Inside an automatic fire nozzle, a sprung baffle slides forward as the flow grows. It needs a central stem to guide it and to hold back its spring.

All positions run forward from the front face of the hub that holds the stem. The hub is 18 mm thick and threaded M12 right through. The baffle's 16 mm bore covers 82 to 104 mm when shut and moves 10 mm forward. Water must not pass along it into the spring's room. The spring's end disc, with a 12.2 mm hole and a 5 mm web, must seat at 171 mm, under an M12 nut 17 mm high.

The spring pulls forward with 2 kN at full opening; allow 4 kN for a pressure surge. Dirty water flows past at speed. One per nozzle, 200 a year. The stem must be easy to tighten into its hub.

The stem is a tie rod and a slideway in one. I turn both ends on 17 mm bright bar in 303 stainless, which needs no coating in dirty water.

The bar's own surface stays between 0 and 77 mm, and its shoulder pulls up against the hub. From there to 170 mm it is turned to 15.9 mm, which gives the baffle 0.1 mm of play over its whole travel. A second shoulder at 171 mm seats the disc, so the spring's fitted length doesn't depend on how hard the nut is tightened.

An O-ring groove sits at 99 mm. The bore covers that place both when shut (82 to 104) and when open (92 to 114). Its floor of 12.8 mm squeezes a 2 mm cord by a fifth.

The weakest section is the thread relief at the hub, 9.4 mm across: 4,000 / 69 = 58 MPa. A 5 mm cross hole at 134 mm takes a bar for tightening.

CAD program (CadQuery, mm):

```python
"""Stem. z runs forward, and the hub's front face, from which the brief counts, is at z = 141."""

import cadquery as cq

PLAY = 0.1

SPIDER_AT = 123
SPIDER_L = 18
BAFFLE_FROM = 222
SPRING_SEAT = 6
STEM_D = 16
STEM_SEAL_AT = 240
DISC_AT = 306
DISC_T = 11
NUT_L = 17
STEM_BAR, STEM_R, STEM_TO, STEM_SEAL = 17, (STEM_D - PLAY) / 2, DISC_AT + DISC_T + NUT_L - 2, (12.8, 2)
STEM_OUTSIDE = [
    (5, SPIDER_AT + 1), (6, SPIDER_AT + 2), (6, SPIDER_AT + SPIDER_L), (STEM_BAR / 2, SPIDER_AT + SPIDER_L), (STEM_BAR / 2, BAFFLE_FROM - 4),
    (STEM_R, BAFFLE_FROM - 3), (STEM_R, DISC_AT + SPRING_SEAT - 1), (STEM_R - 0.4, DISC_AT + SPRING_SEAT), (6, DISC_AT + SPRING_SEAT), (6, STEM_TO - 1), (5, STEM_TO),
]
STEM_TOMMY_AT, STEM_TOMMY_D = 275, 5


def turned(outside, inside=None):
    """Revolves (radius, height) outlines that both run the same way along the axis."""
    inside = inside or [(0, outside[0][1]), (0, outside[-1][1])]
    return cq.Workplane("XZ").polyline([*outside, *inside[::-1]]).close().revolve(360, (0, 0), (0, 1))


def groove(d, low, high, to_d):
    """A square groove with its floor at d, open toward to_d."""
    return turned([(to_d / 2, low), (to_d / 2, high)], [(d / 2, low), (d / 2, high)])


STEM_GROOVES = [(STEM_SEAL[0], STEM_SEAL_AT - 1.4, STEM_SEAL_AT + 1.4), (9.4, SPIDER_AT + SPIDER_L - 3.5, SPIDER_AT + SPIDER_L)]

part = turned(STEM_OUTSIDE)
for sizes in STEM_GROOVES:
    part = part.cut(groove(*sizes, STEM_BAR + 1))

tommy = cq.Workplane("YZ", origin=(0, 0, STEM_TOMMY_AT)).circle(STEM_TOMMY_D / 2).extrude(STEM_D, both=True)

result = part.cut(tommy)
```
